This part is the foot of a museum robot's pedestal and ties it to the floor. Three are needed a year, for dry indoor use. Positions are from the pedestal's axis.

- Floor: eight M16 anchors on a 700 mm circle, the first at 22.5°.
- A 150 mm cable duct comes up at radius 285, bearing 315°.
- On top stand a welded steel column, Ø300 × 6, and four 8 mm ribs at 0, 90, 180 and 270°, reaching radius 395.
- A sheet drum, 797 mm inside, goes round it. Six M5 screws, 7.5 mm above the floor, hold the drum, every 60° from −100°.
- A cable clamp sits at radius 175, bearing 45°, with two M4 screws 64 mm apart, square to the radius.
- Crash stops load it with an estimated 3.4 kN m of twist or 4.1 kN m of tilt.

The plate has to weld to column and ribs and spread a crash over eight anchors, so I laser-cut it from 15 mm S235. The tilt pulls the worst anchor with 4 × 4,100 / (8 × 0.7) = 2.9 kN, and the twist shears each with 3,400 / 0.35 / 8 = 1.2 kN. Both are small for M16.

Fifteen millimetres puts the drum's M5 threads in the middle of the edge, with 5 mm of steel above and below. The outside is 796.9 mm, so the drum closes round it.

A Ø180 window clears the duct by 15 mm all round. Three more, a quarter turn apart, take out 9 kg. Each leaves 23 mm to the rim and 45 mm to the column for its weld. The anchor holes are Ø18. There is also a Ø120 hole in the middle. The M4 and M5 threads are drilled and tapped in a jig after cutting.

The model, in CadQuery:

```python
"""Floor plate."""

import math
import cadquery as cq

LOWER_DRUM_D = 800
DRUM_T = 1.5
DRUM_SCREW_START = -100
FOOT_SCREWS = 6
FLOOR_T, FLOOR_HOLE_D, FLOOR_WINDOW_D, FLOOR_WINDOW_PCD, ANCHOR_D, ANCHOR_PCD = 15, 120, 180, 570, 18, 700
FRAME_D = LOWER_DRUM_D - 2 * DRUM_T - 0.1
LOOM_WAY = (45, FLOOR_T, 50, 70)
RIM_THREAD = 13.5
LOOM_CLAMP_SPAN = 64
FLOOR_CLAMP_R = 175


def polar(r, angle, at=(0, 0)):
    return at[0] + r * math.cos(math.radians(angle)), at[1] + r * math.sin(math.radians(angle))


FLOOR_CLAMP_HOLES = [
    polar(x, LOOM_WAY[0] + 90, polar(FLOOR_CLAMP_R, LOOM_WAY[0])) for x in (-LOOM_CLAMP_SPAN / 2, LOOM_CLAMP_SPAN / 2)
]

plate = (
    cq.Workplane("XY")
    .circle(FRAME_D / 2)
    .circle(FLOOR_HOLE_D / 2)
    .extrude(FLOOR_T)
    .faces(">Z")
    .workplane(origin=(0, 0, FLOOR_T))
    .polarArray(FLOOR_WINDOW_PCD / 2, 45, 360, 4)
    .hole(FLOOR_WINDOW_D)  # the cabinet's cables come up through one
    .polarArray(ANCHOR_PCD / 2, 22.5, 360, 8)
    .hole(ANCHOR_D)  # for M16 anchors
    .pushPoints(FLOOR_CLAMP_HOLES)
    .hole(4)
)

foot_screw = cq.Workplane("YZ", origin=(FRAME_D / 2, 0, FLOOR_T / 2)).circle(5 / 2).extrude(-RIM_THREAD)
for k in range(FOOT_SCREWS):
    plate = plate.cut(foot_screw.rotate((0, 0, 0), (0, 0, 1), DRUM_SCREW_START + 360 * k / FOOT_SCREWS))

result = plate
```
